Each leg of a hand-worked folding machine stands on a long level foot. Operators rock the machine front to rear, and the bare joint would have to take it all. A small strut in front of the right leg stiffens that joint.

Datum: the point where the leg's centre line meets the foot's top.
- Leg: 50 mm square, leaning 31 degrees from upright toward the machine's middle (left). Its front face is upright and 25 mm in front of the datum.
- Foot: 80 mm wide and level; it runs 380 mm forward of the datum.
- Rocking moment at the leg's root: up to 460 N m, either way.
- The strut should leave most of the foot free for the operator's shoes, so it stays within 200 mm of the datum.
- It is used in damp rooms. 300 a year.

The strut has to turn a rocking moment into push and pull. I set it at 45 degrees in the leaning plane of the leg, from 90 mm in front of the leg's face to 90 mm up the leg. Its line then passes 115 × sin 45° = 81 mm from the datum. The machine rocks about a level axis, and the strut's plane leans, so the lever that counts is 81 × cos 31° = 70 mm, and 460 N m gives 6.6 kN. In 25 × 25 × 2 mm square tube, about 177 mm² of steel, that is 37 MPa. S235 is ample, and the size leaves weld room on both the 50 mm leg and the 80 mm foot.

The strut's sides lie parallel to the leg's. At the leg it therefore needs a plain 45 degree cut. The foot is level while the leg leans, so the lower end needs a compound cut: about 40 degrees from square on one pair of sides and 45 on the other, for which the saw is swung 45 degrees and tilted 31. Both are saw cuts, on a piece 127 mm long on its centre line. The left leg needs the opposite hand.

The model, in CadQuery:

```python
"""Right foot brace, along x. The origin is the middle of its lower cut, on the foot's top, 115 mm in front of the brief's datum; x runs up to the leg."""

from math import atan, cos, degrees, radians, sin, tan
import cadquery as cq

LEG_TUBE = (50, 50, 4, 7)
FOOT_TUBE = (80, 40, 3, 5)
LIGHT_TUBE = (25, 25, 2, 3)
BED_MID = 77
LEG_ANGLE = 31
FOOT_X = 905
PAD_T = 5
FOOT_TOP = PAD_T + FOOT_TUBE[1]
FOOT_BRACE_REACH = 90
LEG_Y = BED_MID - 1  # the leg's centre line lies 1 mm in front of the bed's


def member(start, end, start_face, end_face, across):
    """A sawn member between two faces, given by their normals: its length, and each cut's two angles from square, as seen on the tube's sides."""
    way = cq.Vector(end) - cq.Vector(start)
    plane = cq.Plane(origin=start, xDir=way, normal=way.cross(cq.Vector(across)))
    normals = [cq.Vector(face) for face in (start_face, end_face)]
    cuts = [tuple(-degrees(atan(n.dot(a) / n.dot(plane.xDir))) for a in (plane.yDir, plane.zDir)) for n in normals]
    return (way.Length, *cuts)


def leg_x(z):
    """The centre line of the right leg."""
    return FOOT_X - (z - FOOT_TOP) * tan(radians(LEG_ANGLE))


def foot_brace():
    """At 45 degrees in the leaning plane of the leg."""
    front, top = LEG_Y - LEG_TUBE[0] / 2, FOOT_TOP + FOOT_BRACE_REACH * cos(radians(LEG_ANGLE))
    return member((FOOT_X, front - FOOT_BRACE_REACH, FOOT_TOP), (leg_x(top), front, top), LEVEL, (0, 1, 0), LEG_FACE)


LEVEL = (0, 0, 1)
LEG_FACE = (cos(radians(LEG_ANGLE)), 0, sin(radians(LEG_ANGLE)))


def box_section(length, width, height, wall, radius):
    """Square-cut tube along x, centred on the origin."""
    bore = (
        cq.Workplane("XY")
        .box(length, width - 2 * wall, height - 2 * wall)
        .edges("|X")
        .fillet(radius - wall)
    )
    return cq.Workplane("XY").box(length, width, height).edges("|X").fillet(radius).cut(bore)


def sawn(section, length, start=(0, 0), end=(0, 0)):
    """Stock along x from 0 to length; start and end are each cut's angles from square, along y and along z."""
    spare = 100
    stock = box_section(length + 2 * spare, *section).translate((length / 2, 0, 0))
    for x, (mitre, bevel), side in ((0, start, -1), (length, end, 1)):
        saw = cq.Plane(origin=(x, 0, 0), normal=(1, -tan(radians(mitre)), -tan(radians(bevel))))
        waste = cq.Workplane(saw).rect(4 * spare, 4 * spare).extrude(side * 2 * spare)
        stock = stock.cut(waste)
    return stock


result = sawn(LIGHT_TUBE, *foot_brace())
```
